A kilometre counter has wheels in a row at 5 mm pitch on a fixed axle, 1.5 mm square, and between neighbours a small pinion passes on the carry; this part supports one wheel and one pinion, must not turn, and is needed 100,000 times a year. From the first wheel's driven face as datum, its web lies from 1.9 to 2.8 mm with a 3.6 mm bore, and the pinion, 6.5 mm across with a 1.8 mm bore, lies from 2.95 to 5.95 mm on an axis 5.6 mm from the axle's. The next wheel starts at 5 mm with a toothed recess of 7.5 mm free radius, ends in a web at 6.9 mm and must turn freely, and the loads are only the wheels' friction.

The pinion must be held from the far side, since the first wheel's web closes the near one. The part therefore reaches along the axle into the next wheel's recess, where an arm holds a pin pointing back.

A 3.5 mm journal, 1.1 mm long, carries the 0.9 mm web. Each part is exactly one 5 mm pitch long, so they butt end to end and every wheel keeps 0.2 mm of float; none can drag its neighbour. A 4.4 mm sleeve passes the pinion's teeth with 0.15 mm to spare. The arm is 0.7 mm thick and ends 7.2 mm from the axis, 0.3 mm inside the recess. The pin is 1.7 mm thick and 3.05 mm long.

The pin hangs on a thin arm, and any bending moves the teeth apart. Zinc is about 30 times as stiff as acetal, and die casting fills these walls and cores the square hole in one shot. The hole is 0.02 mm tight on the axle and flares to 1.7 mm as a lead-in.

The model, in FreeCAD:

```python
"""Carrier. Its bush carries one wheel, and its arm reaches into the next drum with the pin for the pinion between them."""

import FreeCAD as App
import Part
from FreeCAD import Vector

FLOAT = 0.1
TIGHT = 0.02
CHAMFER = 0.2
MODULE = 0.8
DRUM_PITCH = 5
DRUM_BORE = 3.6
WEB_FROM = 1.9
WEB_TO = 2.8
RING_TEETH = 20
PINION_TEETH = 6
PINION_BORE = 1.8
DRUM_PLAY = 0.1
AXLE = 1.5
SLEEVE_D = 4.4
CARRIER_T = 0.7
CARRIER_LEAD = 2.5
PINION_X = MODULE * (RING_TEETH - PINION_TEETH) / 2
KEY_MOUTH = AXLE + CHAMFER
KEY_SNUG = AXLE - TIGHT
BUSH_Z, PINION_Z = WEB_FROM - FLOAT, WEB_TO + 1.5 * FLOAT


def turned(*profile):
    """A round piece from the corners of its section: (diameter, z)."""
    points = [Vector(d / 2, 0, z) for d, z in profile]
    section = Part.Face(Part.makePolygon(points + points[:1]))
    return section.revolve(Vector(0, 0, 0), Vector(0, 0, 1), 360)


def keyed(body, *sections):
    """A body with a square hole for the drum axle, through sections of (side, z)."""
    squares = []
    for side, z in sections:
        h = side / 2
        corners = [Vector(-h, -h, z), Vector(h, -h, z), Vector(h, h, z), Vector(-h, h, z)]
        squares.append(Part.makePolygon(corners + corners[:1]))
    return body.cut(Part.makeLoft(squares, True, True))


journal, shoulder, arm = DRUM_BORE - DRUM_PLAY, WEB_TO + FLOAT, BUSH_Z + DRUM_PITCH - CARRIER_T

bush = turned((0, BUSH_Z), (journal, BUSH_Z), (journal, shoulder), (SLEEVE_D - 0.2, shoulder), (SLEEVE_D, arm), (0, arm))

r = 3.2 / 2
a, b = Vector(0, -r, arm), Vector(PINION_X, -r, arm)
c, d = Vector(PINION_X, r, arm), Vector(0, r, arm)
outline = Part.Wire([
    Part.LineSegment(a, b).toShape(),
    Part.Arc(b, Vector(PINION_X + r, 0, arm), c).toShape(),
    Part.LineSegment(c, d).toShape(),
    Part.LineSegment(d, a).toShape(),
])
plate = Part.makeCylinder(SLEEVE_D / 2 + 0.7, CARRIER_T, Vector(0, 0, arm)).fuse(
    Part.Face(outline).extrude(Vector(0, 0, CARRIER_T))
)
pin = Part.makeCylinder(
    (PINION_BORE - DRUM_PLAY) / 2,
    arm - PINION_Z - FLOAT,
    Vector(PINION_X, 0, PINION_Z + FLOAT),
)
carrier = plate.removeSplitter().fuse(bush).fuse(pin).removeSplitter()

result = keyed(carrier, (KEY_SNUG, BUSH_Z), (KEY_SNUG, arm + CARRIER_T - CARRIER_LEAD), (KEY_MOUTH, arm + CARRIER_T))
Part.show(result)
```
